Under each of a drone's eight motors sits a speed controller, and it needs a floor that also takes its heat. Quantity is 400 a year.

Take the rotor's axis as datum, with x outward along the arm. The controller is 45 × 25 mm, centred at x = 2.5, and lies on the floor's upper face. M3 screws come from below into two posts at (30, ±24.5) and into two arm clamps, 34 mm wide, at x = −44 and −60, y = ±13.5. A 0.5 mm skirt stands round the controller, 26 mm to each side, with 8 mm wide tabs that reach down at (−12, ±25.75).

The propeller's wash passes over all this, with dew and oil in it, and none of it may collect inside. The motor's main load goes through another piece above.

The controller weighs little and the motor's load goes elsewhere, so heat and drainage shape this piece. I use 1 mm 5052 aluminium, laser-cut flat. It spreads the controller's heat and gives it off from its open underside.

It is 58 mm wide around the controller and 36 mm over the clamps, to cover all six screws. Two slots, 24 × 7 mm, lie beside the controller at 19 mm from the middle. They let air through and oil and water out, and they leave the face under the controller whole for contact. There is a further 30 × 14 mm opening between the clamp screws.

The skirt's tabs drop into 9 × 1.5 mm slots. The piece is tumbled and anodised against the damp.

CAD program (CadQuery, mm):

```python
"""Mount floor. Carries and cools the speed controller, below the arm's tip."""

import cadquery as cq

CLAMP_W = 34
CLAMP_BOLT = 13.5
M3_CLEAR = 3.4
MOUNT_FLOOR_T = 1
MOUNT_W = 58
MOUNT_NOSE = 41
MOUNT_CLAMPS = (-44, -60)
MOUNT_POST = (30, 24.5)
SKIRT_T, SKIRT_R, SKIRT_CENTRE, SKIRT_BACK = 0.5, 26, 12, -30
SKIRT_TAB, SKIRT_TAB_X = (8, MOUNT_FLOOR_T), -12
VENT_R = 19
SIGNS = (-1, 1)
MOUNT_POSTS = [(MOUNT_POST[0], s * MOUNT_POST[1]) for s in SIGNS]
MOUNT_CLAMP_BOLTS = [(x, s * CLAMP_BOLT) for x in MOUNT_CLAMPS for s in SIGNS]


def mount_plate():
    half, tail = MOUNT_W / 2, MOUNT_CLAMPS[1] - 5
    side = [(SKIRT_BACK, half), (MOUNT_CLAMPS[0], CLAMP_W / 2 + 1), (tail, CLAMP_W / 2 + 1)]
    nose_x = MOUNT_POST[0] + 3.5
    return (
        cq.Workplane("XY")
        .moveTo(nose_x, -half)
        .threePointArc((MOUNT_NOSE, 0), (nose_x, half))
        .polyline(side + [(x, -y) for x, y in side[::-1]], includeCurrent=True)
        .close()
        .extrude(MOUNT_FLOOR_T)
        .edges("|Z")
        .fillet(3)
    )


cuts = (
    cq.Workplane("XY")
    .pushPoints(MOUNT_POSTS + MOUNT_CLAMP_BOLTS)
    .circle(M3_CLEAR / 2)
    .extrude(MOUNT_FLOOR_T)
    .pushPoints([(SKIRT_TAB_X, s * (SKIRT_R - SKIRT_T / 2)) for s in SIGNS])
    .slot2D(SKIRT_TAB[0] + 1, 1.5)
    .extrude(MOUNT_FLOOR_T)
    .pushPoints([(SKIRT_CENTRE / 2, s * VENT_R) for s in SIGNS])  # vents and drains
    .slot2D(24, 7)
    .extrude(MOUNT_FLOOR_T)
    .pushPoints([(MOUNT_CLAMPS[0], 0)])
    .slot2D(30, 14)
    .extrude(MOUNT_FLOOR_T)
)

result = mount_plate().cut(cuts)
```
